Between the reducer in the middle of a rail transfer car and each driven wheel we need a link that carries torque while the frame flexes. The couplings at its ends do the tilting; you design the shaft between them.

From the reducer's shaft end to the wheel's shaft end it is 284 mm, and each coupling needs 4 mm between the shaft ends inside it. The coupling hubs for your shaft are bored 60, give 80 mm of seat and take a parallel key 18 x 11 x 70, which lies 7 deep in the shaft. Each hub needs a shoulder to stop against.

Normal torque is 1000 N·m at 16 rpm, in both directions. If one wheel alone grips, it reaches 3500 N·m. Dusty surroundings. 24 a year.

Taking 4 mm off each end of the 284 leaves a shaft 276 long. Each end has an 80 mm seat, and the 116 mm between them is 70 in diameter, which gives each hub 3 mm of flat shoulder between the chamfers of bore and shoulder.

The seats are the weakest section. At 3500 N·m the shear stress is 16 x 3,500,000 / (π x 60³) = 83 MPa before the keyseat's notch. C45 carries that without hardening.

The torque reverses at every change of direction, and a loose hub would hammer its key. So the seats are ground to 60.07 and the hubs are shrunk on; the key is a second path. The closed keyseats, 18 wide and 7 deep, lie in line on one side, so both are milled in one setting.

Both ends are turned on bright bar. Chamfers lead the hubs on.

A sharp corner between seat and shoulder is one that a grinding wheel cannot reach, and a notch under reversing torque. So each seat has a relief at the shoulder, 2.5 wide and 0.3 deep, with a radius of 0.8 into the shoulder. The relief leaves 59.47 in diameter, and 85 MPa at 3500 N·m, which C45 still carries. The radius stands 0.5 above the seat, so I ask the couplings' designer for a 1 mm chamfer on each hub's bore, at the end that meets the shoulder.

The part in OpenSCAD (millimetres):

```openscad
// Floating shaft.

$fn = 192;

GIRDER_Y = 750;
CAP_SEAL = [70, 90, 10];
// the hubs are shrunk on
DRIVE_D = 60;
DRIVE_SEAT = 80;
DRIVE_PRESS = 0.07;
DRIVE_END = 258;
DRIVE_GAP = 2;
DRIVE_KEY = [18, 11, 70, 7, 4.4];
SEAT_RELIEF = [2.5, 0.3, 0.8, 1.1];  // for the grinding wheel, at each shoulder: width, depth, radius, length of its run-out; the hubs' bores need a 1 mm chamfer to clear the radius
OUTPUT_END = 208;
FLOATING_L = GIRDER_Y - DRIVE_END - OUTPUT_END - 4 * DRIVE_GAP;
SIDES = [-1, 1];

// The section of a round piece about z, from [diameter, z] corners.
module half_section(points) {
    polygon([for (p = points) [p[0] / 2, p[1]]]);
}

// A closed keyseat on a shaft's +x side, from its floor outward.
module keyseat(diameter, z, key) {
    translate([diameter / 2 - key[3], 0, z])
        rotate([90, 0, 90])
            linear_extrude(key[1])
                hull()
                    for (s = SIDES)
                        translate([0, s * (key[2] - key[0]) / 2])
                            circle(d = key[0]);
}

function floating_profile() =
    let (
        seat = DRIVE_D + DRIVE_PRESS,
        end = FLOATING_L / 2,
        shoulder = end - DRIVE_SEAT,
        floor_d = seat - 2 * SEAT_RELIEF[1],
        r = SEAT_RELIEF[2],
        half = [
            [CAP_SEAL[0], shoulder - 1],
            [CAP_SEAL[0] - 2, shoulder],
            // The corner between each relief and its shoulder
            for (a = [270:-7.5:180])
                [floor_d + 2 * r * (1 + cos(a)), shoulder + r * (1 + sin(a))],
            [floor_d, shoulder + SEAT_RELIEF[0] - SEAT_RELIEF[3]],
            [seat, shoulder + SEAT_RELIEF[0]],
            [seat, end - 1],
            [seat - 2, end]
        ]
    )
    [
        for (i = [len(half) - 1:-1:0]) [half[i][0], -half[i][1]],
        for (p = half) p
    ];

difference() {
    rotate_extrude()
        half_section(concat([[0, -FLOATING_L / 2]], floating_profile(), [[0, FLOATING_L / 2]]));
    for (s = SIDES)
        keyseat(DRIVE_D, s * (FLOATING_L - DRIVE_SEAT) / 2, DRIVE_KEY);
}
```
